A coil former is needed for a 24 V lifting magnet. It is wound outside the magnet, lowered over a steel pole and cast in resin. Heights are from the steel floor, radii from the pole's axis.

Requirements:

- Pole 20.5 mm in diameter, with a 1 mm radius at its root; surrounding bore 45 mm; resin surface at 18.2 mm.
- Carry 36 layers of 56 turns, wire 0.25 mm over the enamel. Tape and splices add 1.5 mm on the lead side and must not touch the wall.
- Two 0.8 mm leads pass the rear end 1 mm each side of the lead line. A 4 mm bush, centred at floor height, reaches in to 22.2 mm radius there.
- Set the angle by a hole in the floor, 2.5 mm across and 1.5 mm deep, at 16 mm on the lead line.
- Anchor both wire ends near the leads. From about 19 mm radius the floor slopes down, to 2.5 mm deep at 21 mm.
- Resin poured from the front must reach the floor.
- Coil up to 105 °C. 5,000 a year.

Winding tension and a 105 °C coil call for a stiff plastic, so I mould it in PA6-GF30. A core forms the bore and key, and two slides form the winding space.

The bore is 20.8 mm at the front and opens by 0.6° a side toward the floor. A 0.8 mm chamfer there clears the pole's root. On a 22.8 mm barrel, 36 layers reach 40.8 mm. With the splices that is a radius of 21.9 mm, which the 44 mm front flange just covers. The length of 17.2 mm leaves 14.4 mm at the barrel for turns that need 14.1.

Six slots cut the rear flange. The middle two guide the leads, and each outer pair leaves a post for tying off a wire end, above the dropped floor. A groove 0.4 mm deep takes the winding's start past the later layers. A flat at 21.7 mm clears the bush by 0.5 mm. Five notches through both flanges let resin in and air out. The 2.3 mm key sets the angle.

The model, in build123d:

```python
"""Bobbin. Two-flange coil former; it stands on the pot's floor."""

import math
from build123d import *

POLE_D = 20.5
KEY_X = 16
KEY_HOLE_D = 2.5
PLAY = 0.3  # slip fit on the pole
BOBBIN_BORE = POLE_D + PLAY
BOBBIN_L = 17.2
BARREL_WALL = 1
BARREL_D = BOBBIN_BORE + 2 * BARREL_WALL
FLANGE_D, FLANGE_T = 44, 1.2  # stands beyond the taped splices and keeps them off the wall
BOBBIN_LEAD_IN = 0.8  # clears the radius at the pole's root
BOBBIN_FILLET = 0.3
BORE_DRAFT, FLANGE_DRAFT = 0.6, 1
SLOTS, SLOT_W = 6, 1  # the middle two locate the leads; each outer pair leaves a tie-off post
FLANGE_FLAT_X = 21.7  # lets the rear flange pass the lead bush
GROOVE_W, GROOVE_DEPTH = 1, 0.4  # takes the winding's start past the later layers
RESIN_NOTCHES, RESIN_NOTCH_R, RESIN_NOTCH_DEPTH = 5, 3, 1.3  # let resin in and air out
KEY_D, KEY_L, KEY_LEAD_IN = KEY_HOLE_D - 0.2, 1.2, 0.3
WIRE_D = 0.25  # over the enamel, on 0.224 of copper
LAYERS = 36
WINDING_D = BARREL_D + 2 * LAYERS * WIRE_D
LEAD_Y = 1  # each side of the lead line
SLOT_PITCH, SLOT_ROOT_R = 2 * LEAD_Y, WINDING_D / 2 - WIRE_D
SLOT_YS = [(i - (SLOTS - 1) / 2) * SLOT_PITCH for i in range(SLOTS)]
TAIL_Y = LEAD_Y + SLOT_PITCH
START, FINISH = SIDES = (1, -1)  # the side of the lead line on which each end of the winding lies


def window_section(outer_d):
    """Half section of the room between the bobbin's drafted flanges, out to outer_d."""
    slope = math.tan(math.radians(FLANGE_DRAFT))
    root, rim = (FLANGE_T + slope * (FLANGE_D - d) / 2 for d in (BARREL_D, outer_d))
    with BuildSketch(Plane.XZ) as section:
        Polygon((BARREL_D / 2, root), (outer_d / 2, rim), (outer_d / 2, BOBBIN_L - rim), (BARREL_D / 2, BOBBIN_L - root), align=None)
        fillet(section.vertices().group_by(Axis.X)[0], BOBBIN_FILLET)
    return section.sketch


window = window_section(FLANGE_D)
mouth_r = BOBBIN_BORE / 2 + math.tan(math.radians(BORE_DRAFT)) * BOBBIN_L
with BuildPart() as bobbin:
    with BuildSketch(Plane.XZ) as section:
        Polygon((mouth_r, 0), (FLANGE_D / 2, 0), (FLANGE_D / 2, BOBBIN_L), (BOBBIN_BORE / 2, BOBBIN_L), align=None)
        chamfer(section.vertices().group_by(Axis.Y)[0].sort_by(Axis.X)[0], BOBBIN_LEAD_IN)
    revolve(axis=Axis.Z)
    revolve(window, axis=Axis.Z, mode=Mode.SUBTRACT)
    # lead slots, tie-off posts and start groove in the rear flange
    with BuildSketch():
        with Locations([(math.sqrt(SLOT_ROOT_R**2 - y**2), y) for y in SLOT_YS]):
            SlotOverall(FLANGE_D / 2, SLOT_W, align=(Align.MIN, Align.CENTER))
        with Locations((FLANGE_FLAT_X, 0)):
            Rectangle(SLOT_W, FLANGE_D, align=(Align.MIN, Align.CENTER))
    extrude(amount=2 * FLANGE_T, mode=Mode.SUBTRACT)
    with BuildSketch(Plane.XY.offset(FLANGE_T - GROOVE_DEPTH)):
        with Locations((0, START * TAIL_Y)):
            Rectangle(FLANGE_D / 2, GROOVE_W, align=(Align.MIN, Align.CENTER))
        Circle(BARREL_D / 2, mode=Mode.SUBTRACT)
    extrude(amount=FLANGE_T, mode=Mode.SUBTRACT)
    # resin notches in both flanges, evenly spaced with the slots
    step = 360 / (RESIN_NOTCHES + 1)
    with BuildSketch():
        with PolarLocations(FLANGE_D / 2 + RESIN_NOTCH_R - RESIN_NOTCH_DEPTH, RESIN_NOTCHES, step, 360 - step):
            Circle(RESIN_NOTCH_R)
    extrude(amount=BOBBIN_L, mode=Mode.SUBTRACT)
    # round key, which turns the lead slots to the lead bush
    with BuildSketch():
        with Locations((KEY_X, 0)):
            Circle(KEY_D / 2)
    extrude(amount=-KEY_L)
    chamfer(bobbin.edges().sort_by(Axis.Z)[0], KEY_LEAD_IN)

result = bobbin.part
```
